- Holds a zeroing gauge cartridge on a robot's fixed base, aimed at a notch in the turning column.
- Datum: the column's axis, and the base's machined face.
- The seat is a flat on that face, 120 mm across, centred 285 mm from the axis. The iron below is at least 30 mm deep and can be tapped.
- The notch lies 247 mm from the axis and 57 mm above the seat, and looks outward.
- The cartridge has an M8 thread 14 mm long and a head 14 mm across and 14 mm high. Its pin reaches 46 mm from the head's seat, and must rest 2 mm off the notch.
- A lug on the column sweeps past 70 mm above the seat, between radii of 236 and 304 mm.
- No load but the fitter's hand. Indoors, dusty. 40 a year.

The cartridge's head must seat at 247 + 2 + 46 = 295 mm from the axis, 57 mm up, and everything must pass under the lug at 70 mm.

A block of S355, sawn to 60 × 70 × 66 mm, leaves 4 mm under the lug. With no load to carry, plain steel is enough, and it taps well.

The M8 hole runs right through toward the notch, so the pin has a free way. Its seat is sunk 20 mm in a 16 mm counterbore, so the 14 mm head lies inside the block, safe from knocks. Only 1 mm of steel is left above that counterbore, which carries nothing.

Two M8 screws, 40 mm apart, hold the block down either side of the gauge. Their heads are sunk 14 mm, out of the lug's way.

CAD program (FreeCAD, mm):

```python
"""Gauge block. The origin is the middle of its foot, on the seat and 285 mm from the column's axis; x points away from that axis, z up from the seat."""

import FreeCAD as App
import Part
from FreeCAD import Vector

X, Z = Vector(1, 0, 0), Vector(0, 0, 1)
CLEAR = {3: 3.4, 4: 4.5, 5: 5.5, 6: 6.6, 8: 9, 10: 11, 12: 13.5, 16: 17.5, 20: 22, 24: 26}

LONG_GAUGE_REACH = 46
GAUGE_GAP = 2
NOTCHES = {"A1": (247, 265), "A2": (217, -10), "A3": (153, -2), "A4": (91, -6), "A5": (66, 54), "A6": (96, 4)}  # radius about the axis, and place along it
BASE_H = 208
BASE_NOSE_X = 285
GAUGE_BLOCK = (60, 70, 66)
# normal of the face, spots on it, d, depth, and spot: the diameter and height of a counterbore or spot face above it
GAUGE_BLOCK_HOLES = {
    "screws": (Z, [Vector(0, y, GAUGE_BLOCK[2] - 14) for y in (-20, 20)], CLEAR[8], GAUGE_BLOCK[2] - 12, (14, 14)),
    "gauge": (X, [Vector(NOTCHES["A1"][0] + GAUGE_GAP + LONG_GAUGE_REACH - BASE_NOSE_X, 0, NOTCHES["A1"][1] - BASE_H)], 8, 43, (16, 20)),
}


def plugs(normal, spots, d, depth):
    """Cylinders that reach into a face; a negative depth stands on it."""
    direction = normal * (-1 if depth > 0 else 1)
    return [Part.makeCylinder(d / 2, abs(depth), spot, direction) for spot in spots]


def drill(shape, *patterns):
    cuts = []
    for normal, spots, d, depth, spot in patterns:
        cuts += plugs(normal, spots, d, depth)
        cuts += plugs(normal, spots, spot[0], -spot[1])
    for cut in cuts:
        shape = shape.cut(cut)
    return shape


block = Part.makeBox(*GAUGE_BLOCK, Vector(-GAUGE_BLOCK[0] / 2, -GAUGE_BLOCK[1] / 2, 0))
block = drill(block, *GAUGE_BLOCK_HOLES.values())

result = block.removeSplitter()
Part.show(result)
```
